Two leads leave a sealed resistor through one end. A soft seal keeps the water out; this cover protects the seal from knocks and hose jets.

Requirements, measured from the centre of the opening:
- It lies in a seat of 54.2 x 10.6 mm, corner radius 0.8 mm, 2 mm deep, on a 0.6 mm ledge at each short end.
- The top 0.5 mm of that depth belongs to lips pressed over the cover's long edges.
- Leads of 2 mm diameter pass at ±11 mm along the seat. Each wears a soft bush that needs at least 1 mm of thickness all round.
- It is threaded over the free leads at assembly and must not cut them.
- About 200 °C, wet at times, next to an aluminium body.
- Quantity: 20,000 a year.

The seat leaves 1.5 mm under the lips, so the plate is 1.5 mm sheet. Aluminium 5052-H32 stands the heat and water and matches the body, which avoids a galvanic pair.

The outline is 54 x 10.4 mm, 0.2 mm smaller than the seat each way, with the seat's 0.8 mm corner radius. Both holes are 5 mm, which gives the bush 1.5 mm round a 2 mm lead and leaves 2.7 mm of metal to the long edges.

A flat part with two round holes suits a compound die, which pierces and blanks in one stroke at this volume. Tumbling afterwards takes off the burr that could nick the leads, and clear anodising finishes the surface.

The model, in OpenSCAD:

```openscad
// Lead end plate.

$fn = 96;

THICK = 15;
WALL = 1.8;
GROOVE_DEPTH = 1;
CAVITY_W = THICK - 2 * WALL - GROOVE_DEPTH;
PLATE_W = CAVITY_W;
PLATE_H = 54;
PLATE_R = 0.8;  // the corner that the seat's cutter leaves
PLATE_T = 1.5;
LEAD_PITCH = 22;
LEAD_HOLE = 5;

eps = 0.01;

module blind_end_plate() {
    linear_extrude(PLATE_T)
        offset(r = PLATE_R)
            square([PLATE_W - 2 * PLATE_R, PLATE_H - 2 * PLATE_R], center = true);
}

difference() {
    blind_end_plate();
    for (y = [-LEAD_PITCH / 2, LEAD_PITCH / 2])
        translate([0, y, -eps])
            cylinder(h = PLATE_T + 2 * eps, d = LEAD_HOLE);
}
```
